Please design the body of a 260 mm quadcopter, used outdoors. Datum: middle of its underside, z up.

- Four motors on the diagonals, 130 mm out and 18.5 mm up, axes leaning 7° inward. Each has M3 holes on a 16 × 19 mm cross, has leads going down inboard, and pulls 6.6 N.
- A leg 4 mm below each motor face, with a 6.7 mm centring spigot and a key 6 × 2.4 × 1.2 mm, centred 5.5 mm outboard. Its foot, 5 mm inboard of the motor and 37 mm below the datum, takes 45 N upward in a hard landing, or 30 N from the side.
- A speed controller, 27 × 12.5 × 5 mm, below the structure inboard of each motor.
- Boards up to 55 mm square in the middle, hole diagonals 60 to 73 mm, for 2.9 mm tapping screws. Their leads go down with 3.2 mm plugs.
- A cover 12.5 mm up, with 2.2 mm tapping screws on a 65 mm square, each through a 4.6 mm spigot that reaches 1 mm lower.
- A battery underneath, on a 16 mm strap.
- A 100 g camera in front.

Cost matters: 20,000 a year.

At 20,000 a year and a tight cost, one injection moulding in PA6-GF30 replaces a bolted structure. I keep the mould to two plates without slides, so every opening is upright and drafted. The motor screws lean 7°, which shifts them 0.5 mm through the 4 mm pad; slots about 3.7 mm wide at the top allow for it.

The rails' upper edges lie in the plane of the pad, so thrust runs into them without a step. 6.6 N at 76 mm from the root is 0.50 N m. There, two rails 1.5 mm thick at the top and 9.1 mm deep have 41 mm³, so they see 12 MPa even without the ribs. A hard landing is worse: 45 N at 71 mm is 3.2 N m, or 78 MPa, still below the 110 MPa or so at which moist PA6-GF30 breaks. Crossed ribs and a 1.6 mm floor under the middle cells resist twist. A foot caught with 30 N, 50 mm below the middle of the arm, gives 1.5 N m of it; I have no sum for the lattice, so the first mouldings must bear that load in a test.

Underneath, a channel 16 mm wide takes the speed controller. The bay is 58 mm square, with slotted screw mounts for the range of boards, 5 mm holes for the plugs, of which wall and mount leave 3.5 mm clear, and 20 mm slots for the strap. The camera gets a 2.5 mm tray with a window.

CAD program (build123d, mm):

```python
"""Frame. Along an arm, u runs outward from the middle of the bay and v across."""

import math
from functools import cache
from build123d import *

WHEELBASE = 260
LEAN = 7  # the arms rise, and the rotor axes lean inward, by this angle
DRAFT = 1
ROOT_R, LEAD_IN = 0.5, 0.3  # radius in inside corners, chamfer at the cover's screw holes
ARMS = {"front right": 45, "front left": 135, "rear left": 225, "rear right": 315}
RISE = math.tan(math.radians(LEAN))
SIN, COS = math.sin(math.radians(LEAN)), math.cos(math.radians(LEAN))
DIAGONAL = math.sqrt(2)
FAR = 200  # beyond any edge of the frame
DOWN = (Align.CENTER, Align.CENTER, Align.MAX)
BAY, BAY_H, BAY_R, FLOOR = 58, 12.5, 1, 2
RIM, RIM_SLOPE = 1.7, 17
WAIST = 32.4  # middle of the bay to the outside of a curved wall
SLOT_L, SLOT_IN = 20, 25.2  # floor slots along the four walls
LEAD_HOLE, LEAD_HOLE_AT = 5, (21, 27.4)  # one on each side of a board mount; a bullet plug passes it
MOUNT_DIAGONALS, MOUNT_W, MOUNT_H = (60, 73), 5.8, 7.5
MOUNT_SLOT, MOUNT_PILOT, MOUNT_FLOOR = 2.1, 2.5, 1  # for ST2.9 screws
BRIDGE_L, BRIDGE_GAP, BRIDGE_BAR, BRIDGE_H, BRIDGE_SLOT, BRIDGE_END = 28, 2.7, 2.3, 3, 22.5, 38  # lengths at the waist, and the slant of the ends
GROOVE_AT, GROOVE_ARC, GROOVE_DEEP = 27, 2.8, 0.4  # across the shoulders, in degrees from the middle of a curved wall
COVER_SCREW_U, COVER_PILOT, COVER_PILOT_DEEP = 46, 1.8, 6
SEAT_DEEP, SEAT = 1, [(42.8, -3.3), (50.5, -2), (50.5, 2), (42.8, 3.3)]  # recess for the spigot under a foot of the cover
ROOT_POCKET, ROOT_DEEP = [(11, 30.6), (11, 32), (17, 33.5), (24.5, 37.4)], 8.5  # one wing of the coring from below
COVER_BOSS, COVER_BOSS_CORE = 4.8, (2.2, 4.2)
ARM_W, RAIL, RIB, SPINE = 20.2, 1.6, 1.2, 1.6
RIDGE_W = 6.4  # flat of the crowned top
CROSSES = (54, 75.5, 97)
CELL_R = 0.8
CROWN_END_U, CROWN_END, NECK_U = 100, 2.3, 113
NECK_DIP, NECK_R = 2, 6
RAMP_U = 105  # the rails start to run up to the pad
CHANNEL_U, CHANNEL_W, CHANNEL_H, ARM_FLOOR = 56, 16, 2.7, 1.6  # room for the speed controller
BOSS_D, BOSS_HOLE, BOSS_DEEP = 5, 2.6, 6
PAD_D, PAD_T, PAD_Z, PAD_HOLE = 34.2, 4, 18.5, 7.6
PAD_SLOT, PAD_SLOT_FROM, PAD_OPEN = 3.8, 5.3, 14.2  # 3.55 under the pad: the screws lean in the upright slots
PAD_SPOKE, PAD_WINDOW_R = 8, (4.5, 2.2)
KEY, KEY_X, KEY_PLAY = (6, 2.4, 1.2), 5.5, 0.2  # the leg's key, and its way under the outer side of the pad
TRAY_T, TRAY_FROM, TRAY_TIP, TRAY_RISE, TRAY_R = 2.5, 33, 68, 4.5, 4
TRAY_ROOT, TRAY_TIP_W = (30, 39.5), 37.6
TRAY_HOLE, TRAY_PITCH, TRAY_ROW = 5.2, 7.2, 37.6
REAR_HOLES = [(0.5, 2.5), (0, 1, 2), (0.5, 2.5), (0, 1, 2), (0.5,)]  # row by row, in pitches from the middle
FRONT_HOLES = [(2.5,), (2,), (2.5,), (2,)]
REAR_CORNER, FRONT_CORNER = (15, 63, 5.2), (17, 62.4, 4.6)  # x, y, diameter
TRAY_OVAL, TRAY_OVAL_X = (4.2, 2.4), 20.3
TRAY_SCREW, TRAY_SCREW_AT = 2.2, (21, 43.5)
WINDOW, WINDOW_Y, WINDOW_R, WINDOW_PIN, WINDOW_PINS = (13.6, 24), 50, 1.2, 1.5, 28.4
SLIT, SLIT_X = (4.2, 1.3), 12.2
MOTOR_U = WHEELBASE / 2
PAD_U = MOTOR_U + PAD_T / 2 * SIN  # where the rotor axis passes the middle of the pad
WALL_CENTRE = (WAIST - ARM_W / 2) / (1 - 1 / DIAGONAL)  # a curved wall touches the edges of two arms
WALL_R = WALL_CENTRE - WAIST
KNEE_U = WALL_CENTRE / DIAGONAL  # there the arm starts to rise
ARM_H = PAD_Z - (MOTOR_U - KNEE_U) * RISE
FRAME_H = PAD_Z + 3
TRAY_ROW_PITCH = TRAY_PITCH * math.sin(math.radians(60))


def deck(u):
    """Height of the plane of the pad and of the rails' upper edges."""
    return PAD_Z + (u - MOTOR_U) * RISE


def arm_plane(above):
    """A plane that rises with the arm, so far above the deck."""
    return Plane((MOTOR_U, 0, PAD_Z + above), (COS, 0, SIN), (-SIN, 0, COS))


def rounded(points, radius):
    with BuildSketch() as outline:
        Polygon(*points, align=None)
        fillet(outline.vertices(), radius)
    return outline.sketch


def post(sketch, bottom, height, angle=DRAFT):
    """Stands on its outline and narrows upward."""
    with BuildPart() as solid:
        extrude(sketch, amount=height, dir=(0, 0, 1))
        draft([face for face in solid.faces() if face.bounding_box().size.Z > height / 2], Plane.XY, angle)
    return solid.part.moved(Pos(0, 0, bottom))


def plug(sketch, top, depth):
    """Hangs from its outline and narrows downward."""
    return post(sketch, 0, depth).mirror(Plane.XY.offset(top / 2))


def plugs(sketch, top, depth):
    return [plug(face, top, depth) for face in sketch.faces()]


def eased(tool, end):
    """A pocket's tool with the edge of its floor rounded; end is 0 for its lowest face and -1 for its highest."""
    with BuildPart() as solid:
        add(tool)
        fillet(solid.faces().filter_by(lambda face: abs(face.normal_at().Z) > 0.9).sort_by(Axis.Z)[end].edges(), ROOT_R)
    return solid.part


def lead_in(d, top):
    """The chamfer at the mouth of a hole."""
    return Cone(d / 2 - LEAD_IN, d / 2 + LEAD_IN, 2 * LEAD_IN, align=DOWN, mode=Mode.PRIVATE).moved(Pos(0, 0, top))


def across(profile, width):
    """A side profile (u, z), drawn out to that width."""
    with BuildPart() as solid:
        with BuildSketch(Plane.XZ):
            Polygon(*profile, align=None)
        extrude(amount=width / 2, both=True)
    return solid.part


def disc(d):
    with BuildSketch() as outline:
        Circle(d / 2)
    return outline.sketch


def on_arms(shape):
    return [shape.moved(Rot(0, 0, angle)) for angle in ARMS.values()]


def both_sides(shape, plane=Plane.XZ):
    return [shape, shape.mirror(plane)]


@cache
def below_frame():
    """All that lies under the frame's stepped underside."""
    pad_under = PAD_T / COS
    arm = across([(0, -FAR), (FAR, -FAR), (FAR, deck(FAR) - pad_under), (NECK_U, deck(NECK_U) - pad_under), (RAMP_U, deck(RAMP_U) - ARM_H), (KNEE_U, 0), (0, 0)], 2 * FAR)
    tray = across([(0, -FAR), (FAR, -FAR), (FAR, (FAR - TRAY_FROM) * math.tan(math.radians(TRAY_RISE))), (TRAY_FROM, 0), (0, 0)], FAR)
    with BuildPart() as below:
        add(on_arms(arm))
        add(both_sides(tray.moved(Rot(0, 0, 90))))
    return below.part


def shoulder(middle=0, arc=90, deeper=0):
    """What is taken off above the sloping shoulder of the curved wall on +y, over an arc of it."""
    slope, low, high = (ARM_W - RIDGE_W) / 2, ARM_H - deeper, BAY_H - deeper
    outward = Vector(0, -1).rotate(Axis.Z, middle - arc / 2)
    with BuildPart() as cut:
        with BuildSketch(Plane((0, WALL_CENTRE, 0), outward, outward.rotate(Axis.Z, -90))):
            Polygon((WALL_R - 5, low), (WALL_R, low), (WALL_R + slope, high), (WALL_R + slope, FRAME_H + 5), (WALL_R - 5, FRAME_H + 5), align=None)
        revolve(axis=Axis((0, WALL_CENTRE, 0), (0, 0, 1)), revolution_arc=arc)
    return cut.part


def above_arm():
    """What is taken off above an arm: the line of its ridge and the two slopes of its crown."""
    top = FRAME_H + 5
    ridge = across([(0, BAY_H), (KNEE_U, BAY_H), (CROWN_END_U, deck(CROWN_END_U) + CROWN_END), (NECK_U, deck(NECK_U)), (FAR * 0.8, deck(FAR * 0.8)), (FAR * 0.8, top), (0, top)], 2 * BAY / DIAGONAL)
    with BuildPart() as slope:
        with BuildSketch(Plane.YZ.offset(KNEE_U)):
            Polygon((RIDGE_W / 2, BAY_H), (ARM_W / 2, ARM_H), (ARM_W, ARM_H), (ARM_W, top), (RIDGE_W / 2, top), align=None)
        extrude(amount=(NECK_U - KNEE_U) / COS, dir=(COS, 0, SIN))
    return [ridge, *both_sides(slope.part)]


def neck_cell(edge, end):
    """The cell between the last cross and the pad, on the +v side."""
    start = CROSSES[-1] + RIB / DIAGONAL
    return rounded([(start + SPINE / 2, SPINE / 2), (end, SPINE / 2), (end, edge), (start + edge, edge)], CELL_R)


def arm_cells():
    """The cells between rails, crossed ribs and spine, on both sides of an arm."""
    edge, half = ARM_W / 2 - RAIL, RIB / DIAGONAL
    ceiling, floor = arm_plane(CHANNEL_H - ARM_H), arm_plane(CHANNEL_H + ARM_FLOOR - ARM_H)
    cells = []
    for u, bottom in zip(CROSSES, (Plane.XY.offset(-1), floor, ceiling)):
        triangle = rounded([(u, half + 0.3), (u + edge - half, edge), (u - edge + half, edge)], CELL_R)
        cell = plug(triangle, deck(u) + 5, BAY_H + 5).split(bottom)
        cells.append(eased(cell, 0) if bottom is floor else cell)
    for inner, outer in zip(CROSSES, CROSSES[1:]):
        trapezium = rounded([(inner + half + SPINE / 2, SPINE / 2), (outer - half - SPINE / 2, SPINE / 2), (outer - half - edge, edge), (inner + half + edge, edge)], CELL_R)
        cells.append(eased(plug(trapezium, deck(outer) + 4, BAY_H + 2).split(floor), 0))
    dip = Plane((NECK_U, 0, deck(NECK_U)), z_dir=(-RISE - NECK_DIP / (NECK_U - CROWN_END_U), 0, 1))
    cells.append(plug(neck_cell(edge, NECK_U + 2), deck(NECK_U) + 2, 8).split(dip))
    return [side for cell in cells for side in both_sides(cell)]


def pad_openings():
    nose, corner = PAD_WINDOW_R
    with BuildSketch() as window:
        Circle(PAD_OPEN - corner)
        with Locations(((PAD_SPOKE + 2 * corner + PAD_D) / DIAGONAL, 0)):
            Rectangle(PAD_D, PAD_D, rotation=45, mode=Mode.INTERSECT)
        fillet(window.vertices().sort_by(Axis.X)[0], nose - corner)
        offset(amount=corner)
    with BuildSketch() as openings:
        Circle(PAD_HOLE / 2)
        with PolarLocations((PAD_SLOT_FROM + PAD_OPEN) / 2, 4, 45):
            SlotOverall(PAD_OPEN - PAD_SLOT_FROM, PAD_SLOT)
        with PolarLocations(0, 4):
            add(window.sketch)
    return [opening.moved(Pos(PAD_U, 0)) for opening in plugs(openings.sketch, FRAME_H, PAD_T + 6)]


@cache
def under_pockets():
    """Coring from below: the roots, the channel under each arm, the necks and the keyways"""
    near, far = ROOT_POCKET[0][1], ROOT_POCKET[-1][1]
    with BuildSketch() as root:
        Polygon((near, near), *ROOT_POCKET, (far, far), *[(y, x) for x, y in ROOT_POCKET[::-1]], align=None)
        with PolarLocations(COVER_SCREW_U, 1, 45):
            Circle(COVER_BOSS / 2, mode=Mode.SUBTRACT)
            Rectangle(2 * COVER_BOSS, RAIL, align=(Align.MAX, Align.CENTER), mode=Mode.SUBTRACT)  # ties the boss to the bay's corner
        fillet([corner for corner in root.vertices() if min(corner.X, corner.Y) < near - 1 or max(corner.X, corner.Y) > far - 1], 0.6)
    roots = [post(root.sketch, -1, ROOT_DEEP + 1).moved(Rot(0, 0, 90 * k)) for k in range(4)]
    bosses = on_arms(post(disc(COVER_BOSS_CORE[0]), -1, COVER_BOSS_CORE[1] + 1).moved(Pos(COVER_SCREW_U, 0)))
    edge = CHANNEL_W / 2  # the channel starts in a point, between the ribs of the first cross
    channel = rounded([(CHANNEL_U, 0), (CHANNEL_U + edge, -edge), (NECK_U, -edge), (NECK_U, edge), (CHANNEL_U + edge, edge)], 1)
    channel = post(channel, 0, BAY_H).split(arm_plane(CHANNEL_H - ARM_H), Keep.BOTTOM)
    neck = post(neck_cell(CHANNEL_W / 2 - 0.7, NECK_U + 2), deck(CROSSES[-1]) - ARM_H, BAY_H).split(arm_plane(-PAD_T / COS), Keep.BOTTOM)
    keyway = post(oblong(KEY[0] + 1, KEY[1] + KEY_PLAY), PAD_Z - PAD_T, PAD_T).moved(Pos(PAD_U + KEY_X, 0)).split(arm_plane(KEY[2] + KEY_PLAY - PAD_T / COS), Keep.BOTTOM)
    return roots + bosses + on_arms(channel), [pocket for shape in (*both_sides(neck), keyway) for pocket in on_arms(shape)]


def tray(front):
    """A tray on +y: with the window, or perforated all over."""
    rows = [TRAY_ROW + k * TRAY_ROW_PITCH for k in range(5)]
    x, y, d = FRONT_CORNER if front else REAR_CORNER
    with BuildSketch() as outline:
        Polygon((BAY / 2, BAY / 2), TRAY_ROOT, (TRAY_TIP_W / 2, TRAY_TIP), (-TRAY_TIP_W / 2, TRAY_TIP), (-TRAY_ROOT[0], TRAY_ROOT[1]), (-BAY / 2, BAY / 2), align=None)
        fillet(outline.vertices().group_by(Axis.Y)[-1], TRAY_R)
    with BuildSketch() as holes:
        with Locations(*sorted({(side * n * TRAY_PITCH, row) for row, places in zip(rows, FRONT_HOLES if front else REAR_HOLES) for n in places for side in (1, -1)})):
            Circle(TRAY_HOLE / 2)
        for side in (1, -1):
            with Locations((side * x, y)):
                Circle(d / 2)
            with Locations((side * TRAY_OVAL_X, rows[3])):
                SlotOverall(*TRAY_OVAL, rotation=90)
            with Locations((side * TRAY_SCREW_AT[0], TRAY_SCREW_AT[1])):
                Circle(TRAY_SCREW / 2)
        if front:
            with Locations((0, WINDOW_Y)):
                RectangleRounded(*WINDOW, WINDOW_R)
                with GridLocations(0, WINDOW_PINS, 1, 2):
                    Circle(WINDOW_PIN / 2)
            with Locations((0, rows[2])), GridLocations(2 * SLIT_X, 2 * TRAY_ROW_PITCH, 2, 3):
                SlotOverall(*SLIT, rotation=90)
    with BuildPart() as plate:
        add(post(outline.sketch, 0, 6))
        add(plugs(holes.sketch, 6, 7), mode=Mode.SUBTRACT)
        split(bisect_by=Plane((0, TRAY_FROM, TRAY_T), z_dir=(0, -math.tan(math.radians(TRAY_RISE)), 1)), keep=Keep.BOTTOM)
    return plate.part


def bridge_outline(length, reach):
    """Starts within the wall on +x, follows it so far out, and ends on a slant."""
    slant = math.tan(math.radians(BRIDGE_END))
    with BuildSketch() as outline:
        Polygon(*[(WAIST + out, side * (length / 2 - out * slant)) for out, side in ((-1, -1), (9, -1), (9, 1), (-1, 1))], align=None)
        with Locations((WALL_CENTRE, 0)):
            Circle(WALL_R - reach, mode=Mode.SUBTRACT)
        fillet(outline.vertices().group_by(Axis.X)[-1], reach / 2)
    return outline.sketch


def bridge():
    """The strap bridge on +x, which follows the curved wall."""
    with BuildPart() as bar:
        add(post(bridge_outline(BRIDGE_L, BRIDGE_GAP + BRIDGE_BAR), 0, BRIDGE_H))
        add(plug(bridge_outline(BRIDGE_SLOT, BRIDGE_GAP), BRIDGE_H + 1, BRIDGE_H + 2), mode=Mode.SUBTRACT)
    return bar.part


@cache
def make_frame():
    with BuildSketch() as plan:
        Rectangle(2 * KNEE_U, 2 * KNEE_U, rotation=45)
        with PolarLocations(WALL_CENTRE, 4):
            Circle(WALL_R, mode=Mode.SUBTRACT)
        with PolarLocations((KNEE_U + PAD_U) / 2, 4, 45):
            Rectangle(PAD_U - KNEE_U, ARM_W)
        with PolarLocations(PAD_U, 4, 45):
            Circle(PAD_D / 2)
        fillet([corner for corner in plan.vertices() if RAMP_U < math.hypot(corner.X, corner.Y) < MOTOR_U], NECK_R)
    with BuildSketch() as rim:
        spread = (BAY_H - ARM_H + 1) * math.tan(math.radians(RIM_SLOPE))
        RectangleRounded(BAY + 2 * (RIM + spread), BAY + 2 * (RIM + spread), BAY_R + RIM + spread)
    with BuildSketch() as bay:
        RectangleRounded(BAY, BAY, BAY_R)
    with BuildSketch() as floor_holes:
        with PolarLocations(SLOT_IN + 3, 4):
            RectangleRounded(6, SLOT_L, 1.8)
        with Locations(*[(a * x, b * y) for x, y in (LEAD_HOLE_AT, LEAD_HOLE_AT[::-1]) for a in (1, -1) for b in (1, -1)]):
            Circle(LEAD_HOLE / 2)
    inner, outer = (d / 2 for d in MOUNT_DIAGONALS)
    with BuildSketch() as mount:
        SlotCenterPoint(((inner + outer + 3) / 2, 0), (inner, 0), MOUNT_W)
    with BuildSketch() as mount_slot:
        SlotCenterPoint(((inner + outer) / 2, 0), (inner, 0), MOUNT_SLOT)
        with Locations((inner, 0)):
            Circle(MOUNT_PILOT / 2)
    room = plug(bay.sketch, BAY_H, BAY_H + 1)
    boss_top = deck(CROSSES[1]) + 4
    pilot_mouth = lead_in(COVER_PILOT, BAY_H - SEAT_DEEP)
    grooves = both_sides(shoulder(GROOVE_AT, GROOVE_ARC, GROOVE_DEEP), Plane.YZ)
    with BuildPart() as frame:
        # body, arms and pads
        add(post(plan.sketch, 0, FRAME_H))
        add([tray(True), tray(False).moved(Rot(0, 0, 180)), *both_sides(bridge(), Plane.YZ)])
        # lattice
        add([cell for shape in arm_cells() for cell in on_arms(shape)], mode=Mode.SUBTRACT)
        add(on_arms(post(disc(BOSS_D + 0.4), deck(CROSSES[1]) - ARM_H + CHANNEL_H + 0.8, BAY_H).moved(Pos(CROSSES[1], 0))))
        # crowned top, shoulders and rim
        for shape in above_arm():
            add(on_arms(shape), mode=Mode.SUBTRACT)
        with PolarLocations(0, 4):
            add(shoulder(), mode=Mode.SUBTRACT)
            add(grooves, mode=Mode.SUBTRACT)
        add(post(rim.sketch, ARM_H - 1, BAY_H - ARM_H + 1, RIM_SLOPE))
        # bay, floor openings and board mounts
        add(eased(room.split(Plane.XY.offset(FLOOR)), 0), mode=Mode.SUBTRACT)
        add([room & hole for hole in plugs(floor_holes.sketch, FLOOR + 1, FLOOR + 2)], mode=Mode.SUBTRACT)
        add(on_arms(post(mount.sketch, 0, MOUNT_H)))
        add(on_arms(plug(mount_slot.sketch, MOUNT_H, MOUNT_H - MOUNT_FLOOR)), mode=Mode.SUBTRACT)
        # cover seats, boss holes and motor pads
        add(on_arms(plug(rounded(SEAT, 0.8), BAY_H, SEAT_DEEP)), mode=Mode.SUBTRACT)
        with PolarLocations(COVER_SCREW_U, 4, 45):
            add(plug(disc(COVER_PILOT), BAY_H - SEAT_DEEP, COVER_PILOT_DEEP), mode=Mode.SUBTRACT)
            add(pilot_mouth, mode=Mode.SUBTRACT)
        add(on_arms(plug(disc(BOSS_HOLE), boss_top, BOSS_DEEP + 1).moved(Pos(CROSSES[1], 0))), mode=Mode.SUBTRACT)
        add([opening for shape in pad_openings() for opening in on_arms(shape)], mode=Mode.SUBTRACT)
        # underside
        add(below_frame(), mode=Mode.SUBTRACT)
        for pockets in under_pockets():
            add(pockets, mode=Mode.SUBTRACT)
    return frame.part


def oblong(x, y):
    with BuildSketch() as outline:
        Rectangle(x, y)
    return outline.sketch


result = make_frame()
```
